- Drives the hollow input of a robot's forearm reducer by belt. Datum: the shaft's free end; positive toward the reducer; mm.
- Shaft Ø25, with two flats 0.5 deep at right angles, from 0 to +14. The reducer's case begins at +16.
- Belt HTD 3M, 6 wide, running from −3.5 to +2.5. The motor's pulley has 25 teeth and flanges on both sides; the belt ratio is 1.6.
- A cable sleeve Ø20 passes through the shaft and sticks out to −7. It turns slowly with the forearm and needs support here, in a ball bearing 20 × 27 × 4 from −4.5 to −0.5.
- 0.6 Nm for good, 1.1 Nm peak, 3,600 rpm.
- Dry, warm, under a closed cover.
- 500 a year.

The ratio sets 25 × 1.6 = 40 teeth, with a tip diameter of 37.44 mm. The pulley is turned from 6061-T6, and its grooves are drilled and milled to the H3M form, 1.28 mm deep.

Length is scarce, so the sleeve's bearing goes inside the toothed end instead of beside it. Its seat is Ø27, 0.02 mm tight and 4 mm deep; the root of the teeth is at Ø34.9, which leaves 3.9 mm of metal round it. The shaft's bore takes the other 10 of the 14 mm.

The motor's pulley already guides the belt with two flanges, so this one has none.

A hub Ø33 and 6 mm long faces the reducer and stops 6.5 mm short of it. Two M3 set screws in it press on the shaft's flats. At the peak they hold 1.1 / 0.0125 = 88 N at the shaft's surface.

The model, in build123d:

```python
"""J4 pulley, on the input of the forearm's reducer. Z = 0 is the hub's end, at +9.5 from the shaft's free end; Z runs away from the reducer."""

import math
from collections import namedtuple
from build123d import *

BREAK = 0.5  # lead-in and chamfer where no other is given; this pulley's are 0.3
TIGHT = {1: 0.02, 2: 0.07, 3: 0.06, 4: 0.02, 5: 0.02}  # by axis, how much an aluminium housing is under its bearing; this pulley is the housing of axis 4
PITCH = {3: 0.5, 4: 0.7, 5: 0.8, 6: 1, 8: 1.25, 12: 1, 16: 1.5}


def polar(r, angle):
    return r * math.cos(math.radians(angle)), r * math.sin(math.radians(angle))


BEARING_4 = (20, 27, 4)
BELT_PITCH = 3
PITCH_LINE = 0.38
LARGE_TEETH = 40
GAP_DEEP, GAP_R, GAP_FLANK, TOOTH_R = 1.28, 0.91, 15, 0.3  # the pulley groove H3M of ISO 13050
PULLEY_HUB, PULLEY_RIM, PULLEY_FACE, RIM_SEAT, RIM_PRESS = 6, 1, 7, 16, 0.04


def level(z, way=1, x=0, y=0):
    """A face that looks up (1) or down (-1)."""
    return Plane((x, y, z), x_dir=(1, 0, 0), z_dir=(0, 0, way))


def front(x, way=1, y=0, z=0):
    """A face that looks forward (1) or back (-1); its second axis points up."""
    return Plane((x, y, z), x_dir=(0, way, 0), z_dir=(way, 0, 0))


def outline(corners):
    """A flat face through corners (u, v) or (u, v, radius)."""
    with BuildSketch() as sketch:
        Polygon(*[c[:2] for c in corners], align=None)
        for u, v, r in [c for c in corners if len(c) > 2 and c[2]]:
            fillet(sketch.vertices().sort_by_distance((u, v, 0))[0], r)
    face = sketch.face()
    return face if face.normal_at().Z > 0 else -face


def oblong(u0, u1, v0, v1, r=0):
    return outline([(u0, v0, r), (u1, v0, r), (u1, v1, r), (u0, v1, r)])


def slab(across, high, r=0, inset=0, at=(0, 0)):
    u, v = across / 2 - inset, high / 2 - inset
    return oblong(at[0] - u, at[0] + u, at[1] - v, at[1] + v, max(r - inset, 0))


def disc(d, u=0, v=0):
    return Face(Wire.make_circle(d / 2, Plane((u, v, 0))))


def prism(face, plane, start, end, mode=Mode.ADD, taper=0):
    """Extrudes a flat face from start to end above the plane."""
    extrude(plane.offset(start) * face, abs(end - start), dir=plane.z_dir * math.copysign(1, end - start), taper=taper, mode=mode)


def spun(corners, plane=Plane.XY, mode=Mode.ADD):
    """Revolves a half section (radius, height) about the plane's normal."""
    revolve(plane.location * (Plane.XZ * outline(corners)), Axis(plane.origin, plane.z_dir), mode=mode)


def rod(d, plane, start, end, mode=Mode.ADD, at=(0, 0)):
    prism(disc(d, *at), plane, start, end, mode)


def stepped(outside, inside=(), start=0, lead=BREAK):
    """The half section of a turned piece from its steps (diameter, length), or (diameter, length, end diameter) for a cone; outer edges are chamfered."""
    def run(steps):
        corners, z = [], start
        for d, length, *cone in steps:
            corners += [corner for corner in (Vector(d / 2, z), Vector((cone or [d])[0] / 2, z + length)) if corner not in corners[-1:]]
            z += length
        return corners
    corners = run(outside) + run(inside or [(0, sum(step[1] for step in outside))])[::-1]
    section = []
    for before, corner, after in zip(corners[-1:] + corners, corners, corners[1:] + corners[:1]):
        a, b = corner - before, after - corner
        c = min(lead, 0.35 * a.length, 0.35 * b.length)
        section += [corner - a.normalized() * c, corner + b.normalized() * c] if a.cross(b).Z > 0 and corner.X > 0 and c > 0.2 else [corner]
    return [(round(p.X, 4), round(p.Y, 4)) for p in section]


Skim = namedtuple("Skim", "plane")  # a faced surface
Seat = namedtuple("Seat", "plane d depth cored lead at", defaults=[0, BREAK, (0, 0)])  # a round seat, opened from the cored size
Bore = namedtuple("Bore", Seat._fields, defaults=[0, BREAK, (0, 0)])  # a seat of H7, finished with the boring head
Pocket = namedtuple("Pocket", "plane face depth above", defaults=[0])
Profile = namedtuple("Profile", "plane face depth")  # all outside the face is cut away
Break = namedtuple("Break", "plane face mouth", defaults=[False])  # a chamfer along this outline: the edge of a faced surface, or the mouth of a pocket
Holes = namedtuple("Holes", "plane spots d depth kind above", defaults=["through", 0])  # through, sink, tap, tap through, ream, ream through
Undercut = namedtuple("Undercut", "plane d depth hole")  # the back of a wall, faced through its hole
POINT = math.tan(math.radians(20))  # of a 140 degree drill


def hole_section(d, depth, kind, above):
    r = d / 2
    if kind in ("tap", "ream"):
        core, deeper = ((d - PITCH[d]) / 2, depth + 2.5 * PITCH[d]) if kind == "tap" else (r - 0.1, depth + 1)
        return [(0, above + 0.1), (r, above + 0.1), (r, -depth), (core, -depth), (core, -deeper), (0, -deeper - core * POINT)]
    end = depth + 0.1 * (kind != "sink")
    return [(0, above + 0.1), (r, above + 0.1), (r, -end), (0, -end)]


def edge_break(cut):
    """The ring that a chamfer takes off round an outline."""
    inner, outer = (cut.face.outer_wire().offset_2d(by, Kind.INTERSECTION) for by in (-2 * BREAK, 2 * BREAK))
    with BuildPart() as waste:
        prism(Face(outer), cut.plane, BREAK, -3 * BREAK)
        add(Solid.make_loft([cut.plane.offset(BREAK) * inner, cut.plane.offset(-3 * BREAK) * outer], True), mode=Mode.SUBTRACT)
    return waste.part


def machined(cuts):
    for cut in cuts:
        if isinstance(cut, Skim):
            prism(slab(1500, 1500), cut.plane, 0, 40, Mode.SUBTRACT)
        elif isinstance(cut, (Seat, Bore)):
            r, mouth = cut.d / 2, cut.plane.shift_origin(cut.plane.from_local_coords(cut.at))
            lead = [(r + cut.lead, 0), (r, -cut.lead)] if cut.lead else []
            spun([(0, 3), (r + cut.lead, 3), *lead, (r, -cut.depth), (0, -cut.depth)] if not cut.lead else [(0, 0), *lead, (r, -cut.depth), (0, -cut.depth)], mouth, Mode.SUBTRACT)
        elif isinstance(cut, Pocket):
            prism(cut.face, cut.plane, cut.above, -cut.depth, Mode.SUBTRACT)
        elif isinstance(cut, Undercut):
            rod(cut.d, cut.plane, 0, -cut.depth, Mode.SUBTRACT)
        elif isinstance(cut, Break) and cut.mouth:
            prism(cut.face, cut.plane, -BREAK, 3 * BREAK, Mode.SUBTRACT, -45)
        elif isinstance(cut, Break):
            add(edge_break(cut), mode=Mode.SUBTRACT)
        elif isinstance(cut, Profile):
            prism(Face(slab(600, 600).outer_wire(), [cut.face.outer_wire()]), cut.plane, 0, -cut.depth, Mode.SUBTRACT)
        else:
            tool = Solid.revolve(Plane.XZ * outline(hole_section(cut.d, cut.depth, cut.kind, cut.above)), 360, Axis.Z)
            add([cut.plane.location * Pos(*spot) * tool for spot in cut.spots], mode=Mode.SUBTRACT)


def turned(steps, cuts=()):
    with BuildPart() as piece:
        spun(stepped(*steps))
        machined(cuts)
    return piece.part


def tip_d(teeth):
    return round(teeth * BELT_PITCH / math.pi - 2 * PITCH_LINE, 2)


def pulley_face(teeth):
    """Round-bottomed grooves with flared flanks and rounded tips, the first on +X."""
    tip, flare, across = tip_d(teeth) / 2, Vector(polar(1, GAP_FLANK)), Vector(polar(1, GAP_FLANK + 90))
    root = Vector(tip - GAP_DEEP + GAP_R, 0) + across * GAP_R
    beside = root + across * TOOTH_R
    centre = beside + flare * (math.sqrt(beside.dot(flare) ** 2 - beside.length ** 2 + (tip - TOOTH_R) ** 2) - beside.dot(flare))
    corner = [centre + way * TOOTH_R for way in (-across, (centre.normalized() - across).normalized(), centre.normalized())]
    mirrored, land = lambda p: Vector(p.X, -p.Y), Vector(polar(tip, 180 / teeth))
    edges = [Edge.make_three_point_arc(mirrored(root), (tip - GAP_DEEP, 0), root), Edge.make_three_point_arc(corner[2], land, mirrored(corner[2]).rotate(Axis.Z, 360 / teeth))]
    for half in ([root, *corner], [mirrored(p) for p in (root, *corner)]):
        edges += [Edge.make_line(*half[:2]), Edge.make_three_point_arc(*half[1:])]
    face = Face(Wire([edge.rotate(Axis.Z, 360 * k / teeth) for k in range(teeth) for edge in edges]))
    return face if face.normal_at().Z > 0 else -face


PULLEY_LONG, FLAT_ANGLES = PULLEY_HUB + PULLEY_RIM + PULLEY_FACE, (0, 90)


def flat_face(r, angle, z=PULLEY_HUB / 2):
    """The face of a pulley's hub, or of its set screw, over one of the shaft's flats."""
    return Plane(Rot(0, 0, angle) * front(r, z=z).location)


def pulley(teeth, inside, hub, flanges):
    """Steps and cuts of a timing pulley: hub with two set screws, teeth, and flanges; the second flange is pressed on."""
    outside = [(hub, PULLEY_HUB), (round(tip_d(teeth) + 4), PULLEY_RIM + PULLEY_FACE), *[(RIM_SEAT + RIM_PRESS, PULLEY_RIM)] * (flanges == 2)]
    cuts = [Profile(level(PULLEY_LONG), pulley_face(teeth), PULLEY_FACE if flanges else PULLEY_FACE + PULLEY_RIM + 0.3),
            *[Holes(flat_face(hub / 2, angle), [(0, 0)], 3, (hub - inside[0][0]) / 2 + 1, "tap through") for angle in FLAT_ANGLES]]
    return (outside, inside, 0, 0.3), cuts


HOLLOW_SHAFT = 25
J4_PULLEY = pulley(LARGE_TEETH, [(HOLLOW_SHAFT, PULLEY_LONG - BEARING_4[2]), (BEARING_4[1] - TIGHT[4], BEARING_4[2])], 33, 0)  # it carries the bearing of the cable sleeve

result = turned(*J4_PULLEY)
```
